Food drops through this upright part into a bag, while film is wrapped round its outside and drawn down. Heights are from the centreline of the sealing jaws below, which reach 23 mm up. The film comes through a collar of 102 mm bore at 540 to 715 mm. Belts press on both sides with 147 N between wheel axes at 185 and 415. A hot bar pushes from the front with 480 N, centred at 328, on a silicone strip 12 mm wide, 1 thick and 348 long that needs a flat seat. A plate at 770 to 782 holds the part, and a funnel with a 92 mm mouth is welded on top at 830. The bags are 160 mm wide. 12 a year.

A bag 160 mm wide is a film tube 320 mm round, or 102 mm across. I use 100 mm tube, which leaves 1 mm to the collar for the film to pass. A 4 mm wall gives a 92 mm bore, flush with the funnel's mouth.

It is 705 mm long, so it ends 125 mm above the jaws' centreline and the film has about 100 mm in which to flatten.

The hot bar pushes 442 mm below the hanger. The tube itself bends by 480 × 442³ / (3EI) = 0.05 mm. The plate that holds it twists more, and moves it about 0.6 mm in the collar's 1 mm gap.

For the strip I grind a flat 0.4 mm deep and 350 mm long on the front. At that depth it is 12.6 mm wide, just enough for 12 mm, and 3.6 mm of wall remains. The tube is sawn from stock stainless 304, which suits food and lets the film slide. The film drags over the lower end as it flattens, and a sharp sawn edge there could scratch or slit it, so I round the outer edge to 1 mm and have it polished.

CAD program (CadQuery, mm):

```python
"""Filling tube. A flat on its front carries the seam's backing.

Drawn upright from its lower end, which lies 125 above the jaws' centreline; its front looks to -y.
TUBE_Z0, TUBE_Z1 and SEAL_Z are heights over the floor, where the jaws' centreline is at 760.
"""

import cadquery as cq

TUBE_D = 100
TUBE_WALL = 4
TUBE_Z0 = 885
TUBE_Z1 = 1590
END_R = 1  # the lower end's outer edge, polished, as the film drags over it
PAD_W = 12
PAD_FLAT = 0.4
SEAL_Z = 1088
SEAL_L = 340

PAD_L = SEAL_L + 10

pad = (
    cq.Workplane("XY", origin=(0, PAD_FLAT - TUBE_D / 2, SEAL_Z - TUBE_Z0))
    .box(2 * PAD_W, TUBE_D / 2 + PAD_FLAT, PAD_L, centered=(True, False, True))
    .translate((0, -TUBE_D / 2 - PAD_FLAT, 0))
)

result = (
    cq.Workplane("XY")
    .circle(TUBE_D / 2)
    .extrude(TUBE_Z1 - TUBE_Z0)
    .faces("<Z")
    .edges()
    .fillet(END_R)
    .cut(cq.Workplane("XY").circle(TUBE_D / 2 - TUBE_WALL).extrude(TUBE_Z1 - TUBE_Z0))
    .cut(pad)
)
```
